This plate closes a robot's base from below and carries its electrics. x runs from the middle, y from the front.

Side plates: outer faces at x ±205, M4 threads in their lower edges at x ±196, y 50, 180, 310, 412. Front and rear covers: inner faces at y 1.5 and 470.5.

Fixed from above: drivers, M4, x −156 and −44, y 222, 312, 402; relay, M4, x 15, y 235 and 295; four earth wires, M4, x 25, y 372 to 414; socket bracket, M3, x −152 and −74, y 21; a board on M3 posts at x −140 and 20, y 73 and 163, and at (−82, 151) and (−68, 85). Fixed from below: the power supply's own M4 threads, x 97 and 147, y 230 and 380.

Four feet, M4, at x ±181, y 22 and 450, carry 60 kg together. A rear fan at x 125 needs 2,000 mm² of inlet. Indoors, 300 yearly.

Most of what this plate does is hold M4 screws, and that sets its thickness. In 4 mm of mild steel an M4 thread gets almost six turns, so drivers, relay, earth wires and feet need no nuts. Each foot carries about 150 N close beside a side plate, which 4 mm takes easily.

It is laser-cut flat, 402 x 464, which leaves 4 mm to the side plates' outer faces and 2.5 mm to the front and rear covers. The edges are broken 0.2 by brushing, and the threads are tapped in a jig. The board's posts are pressed into 4.2 mm holes; the supply and the side plates get plain clearance holes.

Eleven slots of 60 x 4 give 2,600 mm² of inlet. They lie at the front right, so the air crosses the supply on its way to the fan. The finish is zinc rather than paint, because the earth lugs need bare metal.

The model, in CadQuery:

```python
"""Floor."""

import cadquery as cq

FLOOR_T = 4
BRUSHED_EDGE = 0.2
CLEARANCE = {2.5: 2.9, 3: 3.4, 4: 4.5, 5: 5.5, 6: 6.6}  # ISO 273, medium
STANDOFF_D = 4.2
BASE_D = 472
BASE_Z = 20
FLOOR_W, FLOOR_INSET = 402, 4
EDGE_X = 196
FLOOR_SCREW_Y = (50, 180, 310, 412)
FOOT_X = 181
FOOT_Y = (22, 450)
VENT_L, VENT_W, VENT_PITCH, VENT_COUNT, VENT_AT = 60, 4, 9, 11, (122, 110)  # air inlet in the floor
PORT_X = -113
PORT_DEEP = 5
BRACKET_W = 90
BRACKET_FOOT = 22
SUPPLY_AT = (122, 305)
SUPPLY_HOLES = (50, 150)
DRIVER_X = -100
DRIVER_Y = {"X": 222, "Y": 312, "Z": 402}
DRIVER_HOLES = 112
RELAY_AT, RELAY_HOLES = (15, 265), 60
EARTH_X, EARTH_Y = 25, {"rear": 414, "inlet": 400, "supply": 386, "deck": 372}  # on the floor, a screw for each earth wire
MOTION_AT, MOTION_BOARD, BOARD_EDGE, MIDDLE_POSTS = (-60, 118), (170, 100), 5, [(-22, 33), (-8, -33)]
BOTH = (-1, 1)


def corners(width, height, at=(0, 0)):
    return [(at[0] + i * width / 2, at[1] + j * height / 2) for i in BOTH for j in BOTH]


FLOOR_SCREWS = [(s * EDGE_X, y) for s in BOTH for y in FLOOR_SCREW_Y]
FOOT_SCREWS = [(s * FOOT_X, y) for s in BOTH for y in FOOT_Y]
SUPPLY_SCREWS = corners(*SUPPLY_HOLES, SUPPLY_AT)
DRIVER_SCREWS = [(DRIVER_X + s * DRIVER_HOLES / 2, y) for y in DRIVER_Y.values() for s in BOTH]
RELAY_SCREWS = [(RELAY_AT[0], RELAY_AT[1] + s * RELAY_HOLES / 2) for s in BOTH]
EARTH_SCREWS = [(EARTH_X, y) for y in EARTH_Y.values()]
BRACKET_SCREWS = [(PORT_X + s * (BRACKET_W / 2 - 6), PORT_DEEP + BRACKET_FOOT - 6) for s in BOTH]
MOTION_POSTS = corners(*(v - 2 * BOARD_EDGE for v in MOTION_BOARD)) + MIDDLE_POSTS

# A sheet that is too large to tumble is brushed on both faces while flat, which breaks the edges that it has so far.
piece = (
    cq.Workplane("XY", origin=(0, 0, BASE_Z))
    .moveTo(0, BASE_D / 2)
    .rect(FLOOR_W, BASE_D - 2 * FLOOR_INSET)
    .extrude(-FLOOR_T)
    .edges("|Z")
    .fillet(2)
    .pushPoints([(VENT_AT[0], VENT_AT[1] + (k - VENT_COUNT // 2) * VENT_PITCH) for k in range(VENT_COUNT)])
    .slot2D(VENT_L, VENT_W)
    .cutThruAll()
    .faces("|Z")
    .edges()
    .chamfer(BRUSHED_EDGE)
)

result = (
    piece.pushPoints([(MOTION_AT[0] + x, MOTION_AT[1] + y) for x, y in MOTION_POSTS])
    .hole(STANDOFF_D)
    .pushPoints(FLOOR_SCREWS + SUPPLY_SCREWS)
    .hole(CLEARANCE[4])
    .pushPoints(FOOT_SCREWS + DRIVER_SCREWS + RELAY_SCREWS + EARTH_SCREWS)
    .hole(4)
    .pushPoints(BRACKET_SCREWS)
    .hole(3)
)
```
